An underwater lamp has three LEDs on a 44 mm round board and takes 3.7 W. The board's heat must get into the stainless housing round it, which the water cools. Design the piece that takes it there, 30 a year.

It goes into the housing's 46 mm bore from the rear and stands on three pillars with M3 threads, on a 32 mm circle. On its front lie a 0.5 mm thermal pad, the 1.6 mm board and lenses 11 mm high. From the pillars' ends to the window there are 30 mm. Three M3 × 20 screws hold the stack together, from the front.

The board's plug and its leads come out at the middle of the rear side and need a passage 12 mm wide. The space is dry and sealed.

Heat has to go sideways from the board to the bore, so the sink is a thick aluminium disc that nearly fills it. At 45.8 mm it slides in with 0.1 mm all round. If that gap holds only air, 3.7 W over the disc's 1,660 mm² of rim costs about 9 K.

The thickness is 12.5 mm. With pad and board the stack comes to 14.6 mm, and a 20 mm screw then reaches 5.4 mm into its pillar. The lenses end 4.4 mm short of the window.

A 14 mm hole in the middle passes the plug and its leads. Three 3.4 mm holes take the screws.

6061-T6 conducts well and turns cleanly from bar. Both rims are chamfered so that the disc doesn't catch in the bore. Inside a dry housing it needs no coating.

The model, in CadQuery:

```python
"""Heat sink. It carries the lamp's heat to the housing's bore."""

import cadquery as cq

POD_BORE = 46
STACK_PCD = 32
SINK_T = 12.5
SINK_BORE = 14
CLEARANCE = {2: 2.2, 3: 3.4, 4: 4.5, 5: 5.5, 6: 6.6, 8: 9, 10: 11, 12: 13.5, 16: 17}

result = (
    cq.Workplane("XY")
    .circle(POD_BORE / 2 - 0.1)
    .extrude(SINK_T)
    .edges("%CIRCLE")
    .chamfer(0.5)
    .cut(cq.Workplane("XY").circle(SINK_BORE / 2).extrude(SINK_T))
    .cut(
        cq.Workplane("XY")
        .polarArray(STACK_PCD / 2, 90, 360, 3)
        .circle(CLEARANCE[3] / 2)
        .extrude(SINK_T)
    )
)
```
